A tape feeder's rocking arm needs a flat lever to carry a link's push into a steel hub, 20,000 a year. Take the hub axis as origin, with x towards the link, seen from the hub side. The hub's 12.04 mm spigot, knurled to 12.3 mm, is pressed in from above up to a 20 mm shoulder with a 0.2 mm root radius; its end is then riveted into a 90 degree seat, 13 mm across, flush with the underside, where a washer runs. Spigot length will follow the lever. An M3 x 0.5 screw at (31, 0) needs two full turns and brings up to 10 N along y; a 0.4 to 0.6 mm spring hook sits at (20.3, 3). A fixed 4 mm post, centred 15 mm from the axis, lies 76 degrees clockwise from x at mid-stroke, and the lever swings 15 degrees either way. Reach is limited to 40 mm along x and 17 mm elsewhere. It works above open components, so no burrs or rust.

The screw decides the thickness. In 1.5 mm sheet, a 3.3 mm countersink into a 2.5 mm tapping hole leaves 1.1 mm, or 2.2 turns. The 10 mm wide arm then sees only about 6 MPa at its root, so plain DC01 is enough. At this volume I pierce and blank it, tumble the edges and nickel plate it after riveting.

The hub hole is reamed to 12 mm so that the knurl crests bite 0.15 mm. A 0.2 mm chamfer on top leads them in and clears the root radius. The rivet countersink is 0.5 mm deep, which leaves a 0.8 mm land for the teeth.

A 2 mm hole takes the spring hook. It would leave 1 mm to the arm's edge, less than the sheet thickness, so a lobe of 3 mm radius raises that to 2 mm. The 30 mm head would strike the post; a flat 11 mm from the axis, at 14 degrees to the arm, clears it by 1.5 mm at both ends of the swing.

The part in CadQuery (millimetres):

```python
"""Lever plate."""

import cadquery as cq

PLATE_T = 1.5
HEAD_D = 30
HEAD_FLAT = 11  # from the axis
HEAD_FLAT_ANGLE = 14  # to the arm
ARM_W = 10
LINK_X = 31
LINK_THREAD = 3  # ISO metric M3 x 0.5 for the link's shoulder screw, 2.2 full turns; tapped 6G, which the nickel closes to 6H
LINK_CSK_D = 3.3
SPRING_AT = (20.3, 3)
SPRING_HOLE_D = 2
LOBE_R = 3  # keeps the web beside the spring hole
CORNER_R = 2.5
EDGE_R = 0.15  # blanked and tumbled edge
SPIGOT_HOLE_D = 12  # reamed
HOLE_CHAMFER = 0.2  # leads the knurl in and clears the spigot's root
RIVET_D = 13  # rim spread flush into a 90 degree countersink


def plate_blank():
    below_flat = (
        cq.Workplane("XY")
        .center(0, -HEAD_FLAT - HEAD_D / 2)
        .rect(HEAD_D, HEAD_D)
        .extrude(PLATE_T)
        .rotate((0, 0, 0), (0, 0, 1), HEAD_FLAT_ANGLE)
    )
    arm = cq.Workplane("XY").center(LINK_X / 2, 0).slot2D(LINK_X + ARM_W, ARM_W).extrude(PLATE_T)
    lobe = cq.Workplane("XY").center(*SPRING_AT).circle(LOBE_R).extrude(PLATE_T)
    return (
        cq.Workplane("XY")
        .circle(HEAD_D / 2)
        .extrude(PLATE_T)
        .cut(below_flat)
        .union(arm)
        .union(lobe)
        .edges("|Z")
        .filter(lambda e: e.Center().x < LINK_X - 1 and abs(e.Center().y) > 1)  # all but the arm's round end
        .fillet(CORNER_R)
    )


plate = plate_blank().faces(">Z").edges().fillet(EDGE_R)
plate = (
    plate.faces(">Z")
    .workplane(origin=(0, 0, PLATE_T))
    .cskHole(SPIGOT_HOLE_D, SPIGOT_HOLE_D + 2 * HOLE_CHAMFER, 90)
    .cut(cq.Solid.makeCone(RIVET_D / 2, RIVET_D / 2 - PLATE_T, PLATE_T))  # countersink for the rivet rim
    .pushPoints([SPRING_AT])
    .hole(SPRING_HOLE_D)
    .pushPoints([(LINK_X, 0)])
    .cskHole(LINK_THREAD, LINK_CSK_D, 90)
)

result = plate
```
